500 a year of the longest link in a robot arm. The datum is where the shoulder axis crosses the link's centreline; the elbow axis is parallel, 840 mm away, and both drives lie on the same side.

Shoulder: the drive's turning face is 118 mm from the centreline, with twelve M8 threads on Ø130, an 8 mm pin on that circle and a Ø90 hub 5 mm high. The drive's fixed Ø196 body begins 7 mm behind that face, its screw heads 1 mm behind, and the link reaches over it. The link ends at 169.4 mm, holding a Ø202 × 4 mm seal. The neighbour is Ø210.

Elbow: the next drive enters from 170 mm, Ø170 for 16 mm, then Ø136. It has sixteen M6 screws on Ø158. The neighbour is Ø190.

Braked stops give 1,560 N m at the shoulder and 840 at the elbow. Cables run inside, held by a clip on an M3 pillar between the shoulder's screws, and an earth lug sits on an M4 screw at the elbow. Both ends need hand access, and IP65 applies.

The link must be stiff, hollow and open to tools at both bends. I cast it in A356 with a sand core, in one piece, so no flanged joint adds weight or play.

Between the bends it is a closed tube, Ø176 with a 7 mm wall. Over the 475 mm between them, 1,000 N m bends it by only about 0.5 mrad. The ends swell to Ø210 and Ø190 to meet their neighbours.

The shoulder end is a cup with a 14 mm web for twelve M8 screws. At 22 kN each and a friction of 0.15 they hold 12 × 22 × 0.15 × 65 = 2,570 N m. Bare heads, 13 mm on 9 mm holes, would press 320 N/mm² into cast aluminium that stands about 200, so each screw needs a hardened Ø16 washer, which brings this to 160; the Ø18 spot faces have room for it. The cup is bored Ø198 round the drive and Ø202 for the seal. The elbow end has a 22 mm ledge, bored Ø136, with sixteen M6 threads.

Both bends are cut off on a slant, 4 mm beyond the axes' crossing, so straight drivers reach the M8 screws at the shoulder, and hands the plugs and cables at the elbow; the M6 screws go in from the elbow's open end. Ears in the openings take the covers, and a third one at the elbow takes the earth lug. Ends and rims are milled and the skin is painted.

The model, in CadQuery:

```python
"""Upper arm."""

import math
import cadquery as cq

UPPER_L = 840
SEAM_Y = 170
UPPER_Y = 340
SEAM_GAP = 0.6
WIDE_BRIDGE = dict(span=160, width=18, screw=4)
MIDDLE_BRIDGE = dict(span=146, width=18, screw=4)
ROOT = dict(name="Upper arm", rx=88, ry=105, x=200, y=150, full=2.55, wall=7, slant=40, lift=4, shift=-10, bridge=WIDE_BRIDGE)
ELBOW = dict(name="Elbow", rx=ROOT["rx"], ry=95, x=165, y=150, full=2.5, wall=ROOT["wall"], slant=43, lift=4, shift=-4,
             bridge=MIDDLE_BRIDGE)
ROUND, CHEEKS = math.sqrt(0.5), 0.27  # fullness of a circle's quarter; what the bends add to it on their outer side
SPOT_FACE = 2
SIZE_50 = dict(bearing=196, seam=52, hub=90, web=14, link_screws=(8, 130, 12))
SIZE_40 = dict(bearing=170, outer=(7, 29), flange=40, seam=24, ledge=22, seat_screws=(6, 158, 16, 45), ring=135)
SEAL_W = 4
CLIP = dict(screw=3, angle=-30)
EARTH_EARS = {"Elbow": [(25, 65)]}  # in the covers' openings
PITCH = {4: 0.7, 6: 1}
CLEAR = {8: 9}
POINT = math.tan(math.radians(20)) / 2  # a 140 degree drill's point, per diameter

AT_ELBOW = cq.Location((UPPER_L, 0, 0), (0, 180, 0))
ARM_LEG = UPPER_Y - SEAM_Y
BENDS = [(ROOT, cq.Location(), ARM_LEG - SEAM_GAP), (ELBOW, AT_ELBOW, ARM_LEG)]


def polar(r, angle):
    return r * math.cos(math.radians(angle)), r * math.sin(math.radians(angle))


def turned(profile):
    """A solid of (r, z) corners, turned about the z axis."""
    return cq.Workplane("XZ").polyline(profile).close().revolve(360, (0, 0, 0), (0, 1, 0)).val()


def tapped(size, depth, way=1):
    """A blind tapped hole with its pilot drill's end, from the origin up or down."""
    drill, full = round(size - PITCH[size], 1), depth + 2 * PITCH[size]
    steps = [(0, 0), (size / 2, 0), (size / 2, depth), (drill / 2, depth), (drill / 2, full), (0, full + POINT * drill)]
    return turned([(r, way * z) for r, z in steps])


def conic(start, corner, stop, full):
    """A conic arc that leaves start and reaches stop along the lines to the corner: a circle's arc, stretched."""
    half = math.sqrt(1 - full ** 2)
    arc = cq.Edge.makeThreePointArc(cq.Vector(0, -half, 0), cq.Vector(1 - full, 0, 0), cq.Vector(0, half, 0))
    middle = (start + stop) * 0.5
    u = (corner - middle) * (full / half ** 2)
    v = (stop - start) * (0.5 / half)
    w = u.cross(v).normalized()
    rows = zip(u.toTuple(), v.toTuple(), w.toTuple(), middle.toTuple())
    return arc.transformGeometry(cq.Matrix([list(row) for row in rows]))


def oval(inner, outer, across, back=ROUND, front=ROUND):
    """Four conic quarters through two opposite points, reaching across to each side."""
    middle = (inner + outer) * 0.5
    return cq.Wire.assembleEdges([
        conic(inner, inner + across, middle + across, front),
        conic(middle + across, outer + across, outer, back),
        conic(outer, outer - across, middle - across, back),
        conic(middle - across, inner - across, inner, front),
    ])


def bend_section(b, t, wall=0):
    """The section at t, from 0 on the X leg to 1 on the Y leg, wall inside the skin."""
    rx, ry, grown = b["rx"] - wall, b["ry"] - wall, min(t / 0.625, 1)
    outer = cq.Vector((b["x"] + ry) * (1 - t) ** b["full"] - ry, (b["y"] + rx) * t ** b["full"] - rx, 0)
    inner = cq.Vector((b["x"] - ry) * (1 - t) ** 2 + ry, (b["y"] - rx) * t ** 2 + rx, 0)
    half = rx + (ry - rx) * grown ** 2 * (3 - 2 * grown)
    cheek = CHEEKS * (math.sin(2 * math.pi * t) * math.sin(math.pi * t)) ** 2
    return oval(inner, outer, cq.Vector(0, 0, half), ROUND + cheek)


def link_body(wall=0):
    """The skin as one solid, or what lies wall inside it."""
    x, tip = UPPER_L - ELBOW["x"], ROOT["rx"] - wall
    tip_section = oval(cq.Vector(x, tip, 0), cq.Vector(x, -tip, 0), cq.Vector(0, 0, tip))
    body = cq.Workplane(obj=cq.Solid.makeLoft([bend_section(ROOT, 0, wall), tip_section], True))
    for b, at, leg in BENDS:
        bend = cq.Solid.makeLoft([bend_section(b, k / 16, wall) for k in range(17)])
        end_face = cq.Face.makeFromWires(bend_section(b, 1, wall))
        straight = cq.Solid.extrudeLinear(end_face, cq.Vector(0, leg - b["y"], 0))
        body = body.union(cq.Workplane(obj=bend.moved(at))).union(cq.Workplane(obj=straight.moved(at)))
    return body


def cover_frame(b):
    along, out = cq.Vector(*polar(1, -b["slant"]), 0), cq.Vector(*polar(1, 270 - b["slant"]), 0)
    return cq.Location(cq.Plane(out * b["lift"] + along * b["shift"], along, out))


def end_frame(at, y):
    return at * cq.Location(cq.Plane((0, y, 0), (1, 0, 0), (0, -1, 0)))


def bore_profile(bores):
    """The machined steps of an end, from its face inward: (diameter, depth)."""
    profile, z = [(0, 0)], 0
    for diameter, depth in bores:
        profile += [(diameter / 2 + 0.5, z), (diameter / 2, z + 0.5), (diameter / 2, depth)]
        z = depth
    return profile + [(0, z)]


def bulkhead(b, depth):
    """What is cast solid at an end; it runs into the wall on a slope."""
    r = b["ry"] - b["wall"]
    return turned([(0, -1), (r + 30, -1), (r + 30, max(depth - 11, 0)), (r + 1, depth + 5), (r - 4, depth), (0, depth)])


def ear_spots(b):
    span = b["bridge"]["span"]
    return [(0, span / 2), (0, -span / 2)] + EARTH_EARS.get(b["name"], [])


def lugs(b):
    """Two ears inside the cover's opening, for the bridge that holds the cover; in this link only the elbow has a third, for its earth lug."""
    bridge = b["bridge"]
    outline = cq.Sketch().rect(bridge["width"] - 2, 22).vertices().fillet(3)
    ears = []
    for x, y in ear_spots(b):
        side = math.copysign(1, y)
        root = cq.Plane((x, y - side * (bridge["screw"] + 2), -4), (1, 0, 0), (0, side, 0))
        ears.append(cq.Workplane(root).placeSketch(outline).extrude(30, taper=-3).val())
    return ears


# How far in from its face an end is cast solid
mouth_depth = SIZE_50["seam"] - SEAM_GAP
mouth_end = mouth_depth + SIZE_50["web"] + SPOT_FACE
seat_depth = SIZE_40["flange"] - SIZE_40["seam"]
seat_end = seat_depth + SIZE_40["ledge"]
mouth_at = end_frame(cq.Location(), ARM_LEG - SEAM_GAP)
seat_at = end_frame(AT_ELBOW, ARM_LEG)

room = link_body(ROOT["wall"])
room = room.cut(cq.Workplane(obj=bulkhead(ROOT, mouth_end).moved(mouth_at)))
room = room.cut(cq.Workplane(obj=bulkhead(ELBOW, seat_end).moved(seat_at)))
for b, at, _ in BENDS:
    for ear in lugs(b):
        room = room.cut(cq.Workplane(obj=ear.moved(at * cover_frame(b))))

piece = link_body().cut(room)

# The covers' openings and the screws in their ears
for b, at, _ in BENDS:
    cover = cq.Plane(at * cover_frame(b))
    piece = piece.cut(cq.Workplane(cover).rect(4 * b["ry"], 3 * b["ry"]).extrude(b["ry"]))
    lug_hole = tapped(b["bridge"]["screw"], 10, -1)
    piece = piece.cut(cq.Workplane(cover).pushPoints(ear_spots(b)).eachpoint(lambda loc: lug_hole.moved(loc), True))

# The mouth at the root: bores, bolt holes, dowel, clip's stud and spot faces
size, circle, count = SIZE_50["link_screws"]
stud_spot = polar(circle / 2, CLIP["angle"])
mouth_bores = [(SIZE_50["bearing"] + 6, SEAL_W), (SIZE_50["bearing"] + 2, mouth_depth), (SIZE_50["hub"], mouth_end)]
web = cq.Workplane(cq.Plane(mouth_at)).workplane(offset=mouth_depth)
spot_faces = cq.Workplane(cq.Plane(mouth_at)).workplane(offset=mouth_end - SPOT_FACE)
web_t = mouth_end - mouth_depth
piece = (
    piece.cut(cq.Workplane(obj=turned(bore_profile(mouth_bores)).moved(mouth_at)))
    .cut(web.polarArray(circle / 2, 180 / count, 360, count).circle(CLEAR[size] / 2).extrude(web_t))
    .cut(web.pushPoints([(circle / 2, 0)]).circle(size / 2).extrude(web_t))
    .cut(web.pushPoints([stud_spot]).circle(CLIP["screw"] / 2).extrude(web_t))
    .cut(spot_faces.polarArray(circle / 2, 180 / count, 360, count).circle(round(2.25 * size) / 2).extrude(SPOT_FACE + 1))
    .cut(spot_faces.pushPoints([stud_spot]).circle(round(2.25 * size) / 2).extrude(SPOT_FACE + 1))
)

# The seat at the elbow: bores and tapped holes in the ledge
size, circle, count, length = SIZE_40["seat_screws"]
seat_bores = [(SIZE_40["bearing"] + 1, seat_depth), (SIZE_40["ring"] + 1, seat_end)]
seat_hole = tapped(size, SIZE_40["outer"][0] + length - SIZE_40["seam"] + 2 * PITCH[size] - seat_depth)
piece = piece.cut(cq.Workplane(obj=turned(bore_profile(seat_bores)).moved(seat_at))).cut(
    cq.Workplane(cq.Plane(seat_at))
    .workplane(offset=seat_depth)
    .polarArray(circle / 2, 180 / count, 360, count)
    .eachpoint(lambda loc: seat_hole.moved(loc), True)
)

result = piece
```
